This piece grips steel pipe of 21.3 to 219.1 mm outside diameter while a die tries to turn it. A chain over the pipe presses it down with up to 18 kN.

Take the bench as datum. The jaw lies in a V seat in an iron body, apex 57 mm up, flanks rising at 22 degrees, 70 mm wide along the pipe and reaching 57 mm to each side of centre. The pipe's own V should have its apex at 71 mm, to suit a saddle farther back. Two M6 screws come up from below on the centre line, 21 mm either side of the middle.

The chain, 29 mm over its pins, must rise past the jaw on both sides of the pipe, in the middle of the jaw's width. Expect oil and chips. We need 3,000 a year.

The teeth must bite steel pipe, so they have to be much harder than it: 42CrMo4, drop forged, milled, then hardened and tempered.

The two levels leave 14 mm vertically, which is 13 mm square to the flanks. I keep the pipe's V parallel to the seat, so that the forging is one even thickness. An H shape leaves a 31 mm gap at each end for the chain, with a bridge in the middle for the screws.

Pipe of 219.1 mm touches at 109.55 x sin 22° = 41 mm from centre. Thirteen teeth a side at 3.1 mm pitch put the last crest at 43 mm. The teeth run along the pipe to resist its turning, and are open at both ends for the cutter. Their faces stand at 45 degrees.

The wings carry 18 / 2 / cos 22° = 9.7 kN each straight into the seat, so the M6 threads only locate the jaw. The sides have 7 degrees of draft.

The model, in CadQuery:

```python
"""Jaw."""

import math
import cadquery as cq

V_APEX, V_SLOPE = 71, 22  # height of the V through the tooth crests, and the slope of its flanks
JAW_T, JAW_WING, JAW_W, JAW_GAP, JAW_BRIDGE, JAW_R, JAW_DRAFT = 13, 57.5, 69, 31, 14.5, 7, 7  # along the seat
TEETH, TOOTH_PITCH, ROOT_W = 13, 3.1, 7
JAW_SCREW_Y, JAW_SCREW_D = 21, 6
SLOPE = math.tan(math.radians(V_SLOPE))
SEAT_Z = V_APEX - JAW_T / math.cos(math.radians(V_SLOPE))
SEAT = cq.Plane(origin=(0, 0, SEAT_Z), xDir=(1, 0, SLOPE), normal=(-SLOPE, 0, 1))  # under the right wing
TOOTH_RISE = TOOTH_PITCH * (1 + SLOPE) / 2  # from a root to the next crest, at 45 degrees
ROOTS = [(x, V_APEX + (x + TOOTH_RISE) * SLOPE - TOOTH_RISE) for x in (ROOT_W / 2 + i * TOOTH_PITCH for i in range(TEETH))]
JAW_TOP = ROOTS[-1][1] + TOOTH_RISE
JAW_SCREWS = [(0, -JAW_SCREW_Y), (0, JAW_SCREW_Y)]


def make_jaw_forging(over=4):
    """Both wings and the bridge, from the seat to over the crests."""
    half = [(-5, JAW_W / 2), (JAW_WING, JAW_W / 2), (JAW_WING, JAW_GAP / 2), (JAW_BRIDGE, JAW_GAP / 2)]
    corners = [(x, -y) for x, y in half] + half[::-1]
    outline = cq.Sketch().polygon(corners + corners[:1]).vertices("not <X").fillet(JAW_R)
    right = cq.Workplane("XY").box(200, 200, 200, centered=(False, True, True))
    return (
        cq.Workplane(SEAT)
        .placeSketch(outline)
        .extrude(JAW_T + over, taper=JAW_DRAFT)
        .intersect(right)
        .mirror("YZ", union=True)
    )


half = [p for x, z in ROOTS for p in ((x, z), (x + TOOTH_RISE, z + TOOTH_RISE))] + [(60, JAW_TOP), (60, 110)]
teeth = (
    cq.Workplane("XZ")
    .polyline(half + [(-x, z) for x, z in half[::-1]])
    .close()
    .extrude(JAW_W, both=True)
)

jaw = make_jaw_forging().cut(teeth)
screw_holes = (
    cq.Workplane("XY")
    .pushPoints(JAW_SCREWS)
    .circle(JAW_SCREW_D / 2)
    .extrude(JAW_TOP)
)

result = jaw.cut(screw_holes)
```
